Four arms hold a drum on its stand, each with a rubber ball at the end. Distances run along the arm from its root pivot.

The root turns on a 6 mm bolt in a fork with a 6.4 mm slot, whose round floor is 14 mm from the pivot in the middle and 12 mm near the slot's sides. A link is bolted to the arm's side at 128 mm, with another 6 mm bolt, and props it at 22° to 74° above level. The ball's centre is at 255 mm. Its neck reaches back 27 mm over the arm, with a 19.2 × 5.2 mm socket that should be stretched by 0.4 mm a side.

At worst the ball carries 112 N straight down, and up to 40 N sideways from the drum's curve. It is used outdoors, and mass matters because the arms are lifted with the drum. 8,000 a year.

The socket asks for a 20 × 6 mm outline, and it suits the load: the bar stands on edge, with its 20 mm height against the drum's weight.

A solid bar would be heavier than needed, so I extrude it hollow in 6061-T6 with 1.5 mm walls. A 5 mm web in the middle keeps the bolts from crushing it. Bending is worst at the link's hole, with the arm at 22°: 112 × cos 22° × 127 mm, about 13,200 N mm on some 220 mm³, or 60 MPa. The sideways 40 N gives about 105 MPa near the fork. Yield is about 240 MPa.

The root end is rounded and reaches just under 10 mm past its pivot. Square corners would reach 14 mm and strike the fork's floor as the arm swings. The outer end stays square, and the ball's neck grips it.

The work is a saw cut, one milled end and two 6.2 mm holes, then anodising.

The part in FreeCAD (millimetres):

```python
"""Arm."""

import math

import FreeCAD as App
import Part
from FreeCAD import Vector

PIVOT_D = 6.2
EDGE = 0.5
FLUTE_R = 1.2
FINE_FLUTE = 0.3
BAR_W, BAR_T, BAR_R, BAR_FACE, BAR_WALL, BAR_WEB = 20, 6, 2.5, 13, 1.5, 5
ARM_L = 255
ARM_MID = 128


def round_ended(a, b, tip, c, d):
    arc = Part.Arc(b, tip, c).toShape()
    sides = Part.makePolygon([c, d, a, b])
    return Part.Face(Part.Wire([arc] + sides.Edges))


def bar_stock(length):
    start = -BAR_W / 2
    reach = BAR_R + FLUTE_R - FINE_FLUTE
    corner_x = BAR_T / 2 - BAR_R + reach * math.cos(math.radians(60))
    corner_y = BAR_W / 2 - BAR_R + reach * math.sin(math.radians(60))

    stock = Part.makeBox(length, BAR_T, BAR_W, Vector(start, -BAR_T / 2, -BAR_W / 2))
    stock = stock.makeFillet(BAR_R, [e for e in stock.Edges if e.Length > BAR_W])

    # bears the bolts' heads and nuts
    web = BAR_WEB / 2
    half = BAR_T / 2 - BAR_WALL
    top = BAR_W / 2 - BAR_WALL
    hollow = round_ended(
        Vector(start, -half, web),
        Vector(start, -half, top - half),
        Vector(start, 0, top),
        Vector(start, half, top - half),
        Vector(start, half, web),
    ).extrude(Vector(length, 0, 0))
    hollow = hollow.makeFillet(
        FLUTE_R,
        [e for e in hollow.Edges if e.Length > BAR_W and e.CenterOfMass.z < BAR_WEB],
    )

    face_x = BAR_T / 2 + FLUTE_R - FINE_FLUTE
    flutes = [
        Part.makeCylinder(FLUTE_R, length, Vector(start, side * y, z), Vector(1, 0, 0))
        for y, z in ((corner_x, corner_y), (face_x, BAR_FACE / 2))
        for side in (-1, 1)
    ]

    upper = [hollow] + flutes
    lower = [s.rotated(Vector(0, 0, 0), Vector(1, 0, 0), 180) for s in upper]
    for cutter in upper + lower:
        stock = stock.cut(cutter)
    return stock


far = ARM_L + BAR_W
end_r = (BAR_W + EDGE) / 2
outline = round_ended(
    Vector(far, -BAR_T, -end_r),
    Vector(EDGE, -BAR_T, -end_r),
    Vector(EDGE - end_r, -BAR_T, 0),
    Vector(EDGE, -BAR_T, end_r),
    Vector(far, -BAR_T, end_r),
).extrude(Vector(0, 2 * BAR_T, 0))
for x in (0, ARM_MID):
    outline = outline.cut(
        Part.makeCylinder(PIVOT_D / 2, 2 * BAR_T, Vector(x, -BAR_T, 0), Vector(0, 1, 0))
    )

result = bar_stock(ARM_L + BAR_W / 2).common(outline).removeSplitter()
Part.show(result)
```
